The face of a service robot's head is a dark, smooth screen with a stereo camera hidden behind it, 100 a year, within reach of children and wiped daily. Dimensions are x forward and z up from the nodding axis. The outside continues a rounded head 164 mm wide that reaches x 93 at z 70 and has its crown at z 164; seen from the side, the joint with the rear shell runs from x/z −85/178 to 52/58 and down to 44/−70, and the jaw line from −80/−6 to 70/−52. The lenses are at x 57, y ±24, z 90 and need their whole field, and a carrier 84 mm wide supports the face from inside between z 0 and 44.

The camera must see through it and a child may hit it, which points to tinted polycarbonate; acrylic would be as clear but cracks. Bare polycarbonate is soft, though, and daily wiping would scratch it dull in front of the lenses. So the outside gets a clear hard coat, cured by ultraviolet light. It is put on after forming and trimming, as a common hard coat would crack when the sheet stretches. At some hundredths of a millimetre or less it doesn't close the seam, and the inside is masked and stays bare for the carrier's glue. At this number a vacuum-forming tool is affordable and an optical mould isn't.

The shell is 2.5 mm thick and all one piece, from the crown over the brow to the jaw, so no edge or window crosses the camera's view. It is formed with the brow uppermost, so that forehead and face both draw off the tool. A router then trims the rim to the joint and the jaw line, with 0.15 mm left back along x for the seam, which is 0.1 mm square to the joint's slanted upper part, and a 12 mm radius where the joint bends.

There are no screw holes: they would show and start cracks. The carrier is bonded to the inside, well below the lenses. How much the sheet thins and distorts in front of them has to be tested on the first formed pieces, and whether the coat lies clear and even there on the first coated ones.

The part in FreeCAD (millimetres):

```python
"""Visor. Tinted polycarbonate: the camera looks through it with its whole field. The outside is hard-coated after trimming.

Here z counts from the floor: the nodding axis is at x 0, z 1490.
"""

import math

import FreeCAD as App
import Part
from FreeCAD import Vector

WALL = 2.5
SEAM = 0.3
HEAD_ROWS = [(1432, -30, 72, -46, 46, 2.2), (1450, -58, 81, -58, 58, 2.2), (1483, -88, 87, -72, 72, 2.2), (1520, -101, 91, -80, 80, 2.2), (1560, -103, 93, -82, 82, 2.1)]
CROWN_Z, JAW = 1654, ((-80, 1484), (70, 1438))
VISOR_LINE, VISOR_BEND = [(-85, 1668), (52, 1548), (44, 1420)], 12
FAR = 600


def across(wire, y0, y1):
    """An outline in x and z, drawn out from y0 to y1."""
    return Part.Face(wire.translated(Vector(0, y0, 0))).extrude(Vector(0, y1 - y0, 0))


def evenly(rows, count):
    """Rows at even steps, on curves that pass through the given ones and never overshoot them."""
    steps = [math.hypot(b[0] - a[0], max(abs(v - u) for u, v in zip(a[1:5], b[1:5]))) for a, b in zip(rows, rows[1:])]
    rates = [[(v - u) / h for u, v in zip(a, b)] for a, b, h in zip(rows, rows[1:], steps)]
    slopes = [rates[0], *([2 * p * q / (p + q) if p * q > 0 else 0 for p, q in zip(a, b)] for a, b in zip(rates, rates[1:])), rates[-1]]
    out = []
    for i in range(count):
        s, k = i * sum(steps) / (count - 1), 0
        while k < len(steps) - 1 and s > steps[k]:
            s, k = s - steps[k], k + 1
        t, h = s / steps[k], steps[k]
        out.append([(1 + 2 * t) * (1 - t) ** 2 * a + t * (1 - t) ** 2 * h * p + t * t * (3 - 2 * t) * b + t * t * (t - 1) * h * q
                    for a, b, p, q in zip(rows[k], rows[k + 1], slopes[k], slopes[k + 1])])
    return out


def skin(rows, wall=0.0, ends=(1.0, 1.0), count=10, around=32):
    """A smooth solid along z through rows. With wall: the room inside it, which runs on past each end by ends (less than 0 closes it)."""
    grid = []
    for z, x0, x1, y0, y1, n in evenly(rows, count):
        line = []
        for k in range(around):
            t = math.tau * (k + around / 8) / around
            c, s = math.cos(t), math.sin(t)
            r = (abs(c) ** n + abs(s) ** n) ** (-1 / n)
            line.append(Vector((x0 + x1 + (x1 - x0) * c * r) / 2, (y0 + y1 + (y1 - y0) * s * r) / 2, z))
        grid.append(line)
    if wall:
        def normal(i, k):
            along = grid[i][(k + 1) % around] - grid[i][k - 1]
            up = grid[min(i + 1, count - 1)][k] - grid[max(i - 1, 0)][k]
            return along.cross(up).normalize()

        inner = [[p - normal(i, k) * wall for k, p in enumerate(line)] for i, line in enumerate(grid)]
        for i, z in ((0, rows[0][0] - ends[0]), (-1, rows[-1][0] + ends[1])):
            inner[i] = [Vector(p.x, p.y, z) for p in inner[i]]
        grid = inner
    wires = []
    for line in grid:
        curve = Part.BSplineCurve()
        curve.interpolate(Points=line, PeriodicFlag=True, Parameters=[float(k) for k in range(around + 1)])
        wires.append(Part.Wire([curve.toShape()]))
    return Part.makeLoft(wires, True, False, False, 8)


def head_form(wall):
    z, x0, x1, y0, y1, n = HEAD_ROWS[-1]
    mid, rise = (x0 + x1) / 2, CROWN_Z - z
    dome = [(z + rise * math.sin(t), mid + (x0 - mid) * math.cos(t), mid + (x1 - mid) * math.cos(t), y0 * math.cos(t), y1 * math.cos(t), n)
            for t in (math.radians(a) for a in (15, 30, 45, 60, 72, 80, 86))]
    return skin(HEAD_ROWS + dome, wall, (1, -WALL), count=20)


def under_jaw():
    (x0, z0), (x1, z1) = JAW
    slope = (z1 - z0) / (x1 - x0)
    points = [Vector(-150, 0, z0 - slope * (150 + x0)), Vector(-150, 0, 1300), Vector(150, 0, 1300), Vector(150, 0, z0 + slope * (150 - x0))]
    return across(Part.makePolygon(points + points[:1]), -FAR, FAR)


def visor_outline():
    """Seen from the side: all that lies ahead of the visor's seam."""
    top, corner, bottom = [Vector(x + SEAM / 2, 0, z) for x, z in VISOR_LINE]
    up = (top - corner).normalize()
    down = (bottom - corner).normalize()
    half = up.getAngle(down) / 2
    start = corner + up * (VISOR_BEND / math.tan(half))
    end = corner + down * (VISOR_BEND / math.tan(half))
    middle = corner + (up + down).normalize() * (VISOR_BEND / math.sin(half) - VISOR_BEND)
    bend = Part.Arc(start, middle, end).toShape()
    ahead = Vector(200, 0, 0)
    rest = Part.makePolygon([end, bottom, bottom + ahead, top + ahead, top, start])
    return Part.Wire([bend] + rest.Edges)


outer = head_form(0)
room = head_form(WALL)
keep = across(visor_outline(), -FAR, FAR)

result = outer.common(keep).cut(room).cut(under_jaw())
Part.show(result)
```
